The job: a piston for a pulling cylinder that balances a robot's arm.

Barrel bore 55 mm, ground steel. The rod ends in an M24 thread, 19 long, then a 5 mm relief 19.6 across, then a 32 mm shoulder. Oil at up to 211 bar stands on the rod's side; behind the piston there is only air. At the end of its stroke the cylinder's bottom comes to 27 mm behind the rod's shoulder, and the piston must not touch it.

Seal: the catalogue slide ring for 55 mm, groove 44 diameter and 4.2 wide, to ISO 7425-1. Guide: a band 9.5 wide and 1.5 thick. Nothing may leak along the thread; an O-ring 19.6 x 2.65 fits the rod's relief.

The stroke is up to 272 mm, several times a minute for years. Yearly need: 300.

All the oil's force, 33 kN, pulls the piston off the rod, so the thread has to carry it. The 19 mm of M24 see about 30 MPa of shear, which cast iron bears, and iron will not seize in the barrel if the band wears. I turn it from cast bar, 54.6 mm across, 0.2 mm clear of the bore all round.

The length is 24 mm, which leaves 3 mm to the bottom. The guide band's groove, 52 mm across and 9.7 wide, lies on the oil side, where it is always wetted. The seal's groove lies behind it.

The land behind the seal is 5 mm wide. At 211 bar its root bends with about 78 MPa, the highest stress in the piece, so it needs a pressure test before release. Grey iron breaks at about 250 MPa. That is a factor of 3.2. A land of 3.5 mm would bend with about 160 MPa, a factor of 1.6: too little for a brittle land that is loaded for years, and a pressure test does not show how it tires. The land at the oil's end is left with 2.3 mm, but it has the same pressure on both faces.

At the rod's shoulder a 24.2 mm counterbore, 5 deep, closes over the rod's relief and makes the room for the O-ring.

Nothing in the piston's shape locks it to the rod, and if it unscrewed, the arm would lose its balance. So I have the thread degreased and set with high-strength thread locker, and the piston, held in a split bush, tightened against the rod's shoulder before the seal and the band go on. It then comes off only with heat, which costs the O-ring.

The part in build123d (millimetres):

```python
"""Piston. z = 0 is its face on the air side; the rod's shoulder meets it at z = 24."""

import math
from functools import cache
from typing import NamedTuple
from build123d import *

PX = (1, 0, 0)
PY = (0, 1, 0)
PZ = (0, 0, 1)
NZ = (0, 0, -1)
PITCH = {3: 0.5, 4: 0.7, 5: 0.8, 6: 1, 8: 1.25, 10: 1.5, 12: 1.75, 16: 2, 20: 2.5, 24: 3}
PORT_PITCH = {10: 1, 12: 1.5, 18: 1.5}


class Holes(NamedTuple):
    """Like holes that enter a face. kind: drill, ream, tap (blind) or tap through; sink: a counterbore's diameter and depth; point: the drill's cone is drawn;
    fine: the thread is a port's."""
    face: Plane
    spots: list
    d: float
    depth: float
    kind: str = "drill"
    sink: tuple = ()
    point: bool = False
    fine: bool = False

    @property
    def pitch(self):
        return (PORT_PITCH if self.fine else PITCH)[self.d]


class Seat(NamedTuple):
    """A round machined floor, cleared to a height above it. inner: the opening that is there before; fit: its wall locates a part, and has a lead-in."""
    face: Plane
    d: float
    height: float
    inner: float = 0
    fit: bool = False
    spots: tuple = ((0, 0),)


class Pad(NamedTuple):
    """An oblong machined floor with round corners, cleared to a height above it."""
    face: Plane
    length: float
    width: float
    height: float
    corner: float = 11
    spots: tuple = ((0, 0),)


class Round(NamedTuple):
    """A turned shape along z from 0. outside, inside: (diameter, length) steps; grooves: (diameter, from, width); male threads: (diameter, from, to);
    taper: by how much the last outside step narrows."""
    outside: list
    inside: list = ()
    grooves: list = ()
    threads: list = ()
    edge: float = 0.5
    taper: float = 0

    @property
    def length(self):
        return sum(length for _, length in self.outside)


def facing(way, x=0.0, y=0.0, z=0.0):
    """The face through a point that looks one way."""
    return Plane((x, y, z), x_dir=PY if abs(way[0]) > 1e-9 else PX, z_dir=way)


def polar(radius, angle):
    return radius * math.cos(math.radians(angle)), radius * math.sin(math.radians(angle))


def four(u, v):
    return [(u, v), (-u, v), (-u, -v), (u, -v)]


CENTRE = [(0, 0)]
LEAD_IN = 0.8
PISTON = Round([(55 - 0.4, 24)], [(21, 19), (24.2, 5)], [(44, 5, 4.2), (52, 12, 9.7)])  # a groove to ISO 7425-1 for the seal, and one for the guide band; the land behind the seal bears the oil's pressure
PISTON_THREAD = Holes(facing(NZ), CENTRE, 24, PISTON.length, "tap through")  # set with high-strength thread locker


def rounded_outline(corners, radius, face=Plane.XY):
    with BuildSketch(face, mode=Mode.PRIVATE) as outline:
        turn = sum(a[0] * b[1] - a[1] * b[0] for a, b in zip(corners, corners[1:] + corners[:1]))
        Polygon(*(corners if turn > 0 else corners[::-1]), align=None)
        if radius:
            fillet(outline.vertices(), radius)
    return outline.sketch


def oblong(face, length, width, radius):
    return rounded_outline(four(length / 2, width / 2), radius, face)


def spin(profile, face=Plane.XY, radius=0, mode=Mode.ADD):
    """Revolves (radius, height) corners about a face's normal; corners off the axis may be rounded."""
    with BuildSketch(Plane(face.origin, face.x_dir, -face.y_dir), mode=Mode.PRIVATE) as half:
        Polygon(*profile, align=None)
        if radius:
            fillet([v for v in half.vertices() if v.X > 0.01], radius)
    revolve(half.sketch.faces(), Axis(face.origin, face.z_dir), mode=mode)


def block(x0, x1, y0, y1, z0, z1, mode=Mode.ADD):
    with Locations(((x0 + x1) / 2, (y0 + y1) / 2, (z0 + z1) / 2)):
        Box(abs(x1 - x0), abs(y1 - y0), abs(z1 - z0), mode=mode)


@cache
def turned_form(*profile):
    with BuildPart(mode=Mode.PRIVATE) as form:
        spin(profile)
    return form.part


def machine(cuts):
    """Takes seats, pads and holes off the piece that is being built."""
    for cut in cuts:
        if isinstance(cut, Pad):
            floors = [oblong(cut.face.shift_origin(cut.face.from_local_coords(spot)), cut.length, cut.width, cut.corner).face() for spot in cut.spots]
            extrude(floors, cut.height, mode=Mode.SUBTRACT)
            continue
        r = cut.d / 2
        if isinstance(cut, Seat):
            mouth = [(r, cut.height - LEAD_IN), (r + LEAD_IN, cut.height)] if cut.fit else [(r, cut.height)]
            profile = [(0, 0), (r, 0), *mouth, (0, cut.height)]
        else:
            mouth = [(r, -cut.sink[1]), (cut.sink[0] / 2, -cut.sink[1]), (cut.sink[0] / 2, 0)] if cut.sink else [(r, 0)]
            floor = [(0, -cut.depth - 0.6 * r * cut.point)]
            if cut.kind == "tap":
                core, deep = r - cut.pitch / 2, cut.depth + 2 * cut.pitch
                floor = [(0, -deep), (core, -deep), (core, -cut.depth)]
            profile = [*floor, (r, -cut.depth), *mouth, (0, 0)]
        form = turned_form(*profile)
        with Locations(cut.face), Locations(*cut.spots):
            add(form, mode=Mode.SUBTRACT)


def flank(steps, edge, outward):
    """The (radius, z) corners along a turned shape's outside (1) or bore (-1), with its edges broken."""
    corners, z = [], 0
    radii = [-outward * math.inf, *(d / 2 for d, _ in steps), -outward * math.inf]
    for before, r, after, (_, length) in zip(radii, radii[1:], radii[2:], steps):
        first, last = (rise if rise <= edge else min(edge, rise / 2) for rise in (outward * (r - before), outward * (r - after)))
        corners += [(r - outward * first, z), (r, z + first)] if first > 0 else [(r, z)]
        z += length
        corners += [(r, z - last), (r - outward * last, z)] if last > 0 else [(r, z)]
    return [corner for corner, other in zip(corners, [(-1, -1), *corners]) if math.dist(corner, other) > 1e-6]


def outer_flank(shape):
    last = shape.outside[-1][1]
    return [(r - shape.taper / 2 * max(z + last - shape.length, 0) / last, z) for r, z in flank(shape.outside, shape.edge, 1)]


def bore_flank(shape):
    depth = sum(length for _, length in shape.inside)
    if depth < shape.length - 0.01:
        return [corner for corner in flank([*shape.inside, (0, 1)], shape.edge, -1) if corner[0] > shape.edge] + [(0, depth), (0, shape.length)]
    return flank(shape.inside, shape.edge, -1)


def half_tooth(teeth, radius, count=None):
    """Half the angle, in radians, that an involute tooth of 20 degrees fills at a radius."""
    count, pressure = count or teeth.count, math.radians(20)
    at = math.acos(min(teeth.module * count / 2 * math.cos(pressure) / radius, 1))
    return (math.pi / 2 - teeth.backlash) / count + math.tan(pressure) - pressure - math.tan(at) + at


def cut_teeth(teeth):
    pitch = teeth.module * teeth.count / 2
    root, tip, base = pitch - 1.205 * teeth.module, pitch + 1.25 * teeth.module, pitch * math.cos(math.radians(20))
    side = [polar(r, 180 / teeth.count - math.degrees(half_tooth(teeth, r))) for r in (root, max(base, root + 0.2), pitch, tip)]
    other = [(u, -v) for u, v in side]
    with BuildSketch(facing(PZ, z=teeth.start), mode=Mode.PRIVATE) as gaps:
        with BuildSketch(mode=Mode.PRIVATE) as gap:
            with BuildLine():
                Polyline(other[1], other[0], side[0], side[1])
                ThreePointArc(*side[1:])
                Line(side[3], other[3])
                ThreePointArc(*other[:0:-1])
            make_face()
        with PolarLocations(0, teeth.count, 180 / teeth.count):
            add(gap.sketch)
    extrude(gaps.sketch, teeth.width, dir=PZ, mode=Mode.SUBTRACT)


def spline_outline(teeth):
    """The broached hole that takes an involute spline."""
    pitch = teeth.module * teeth.count / 2
    side = [(r, math.degrees(half_tooth(teeth, r))) for r in (pitch - 1.1 * teeth.module, pitch, pitch + teeth.module)]
    return [polar(r, 360 * k / teeth.count + way * half) for k in range(teeth.count) for way in (-1, 1) for r, half in side[::-way]]


def splined_bore(teeth, length):
    extrude(rounded_outline(spline_outline(teeth), 0), length, mode=Mode.SUBTRACT)


def key_face(diameter, z, key):
    """The floor of a keyseat on a shaft's +x side."""
    return Plane((diameter / 2 - key.sunk, 0, z), PZ, PX)


def key_shape(face, key, mode=Mode.ADD):
    with BuildSketch(face, mode=Mode.PRIVATE) as outline:
        SlotOverall(key.length, key.width)
    extrude(outline.sketch, key.height, mode=mode)


def keyway_top(bore, key):
    return round(bore / 2 + key.height - key.sunk + 0.3, 1)


def keyway(bore, key, z0, z1):
    block(0, keyway_top(bore, key), -key.width / 2, key.width / 2, z0, z1, Mode.SUBTRACT)


shape = PISTON
cuts = [PISTON_THREAD]
teeth = ()
bore_key = None
keyseats = ()
bore_spline = None

with BuildPart() as piece:
    spin(outer_flank(shape) + bore_flank(shape)[::-1])
    over = max(shape.outside)[0] / 2 + 1
    for d, z, width in shape.grooves:
        spin([(d / 2, z), (over, z), (over, z + width), (d / 2, z + width)], mode=Mode.SUBTRACT)
    for rim in teeth:
        cut_teeth(rim)
    if bore_key:
        keyway(shape.inside[0][0], bore_key, 0, shape.length)
    if bore_spline:
        splined_bore(bore_spline, shape.length)
    for diameter, z, key in keyseats:
        key_shape(key_face(diameter, z, key), key, Mode.SUBTRACT)
    machine(cuts)

result = piece.part
```
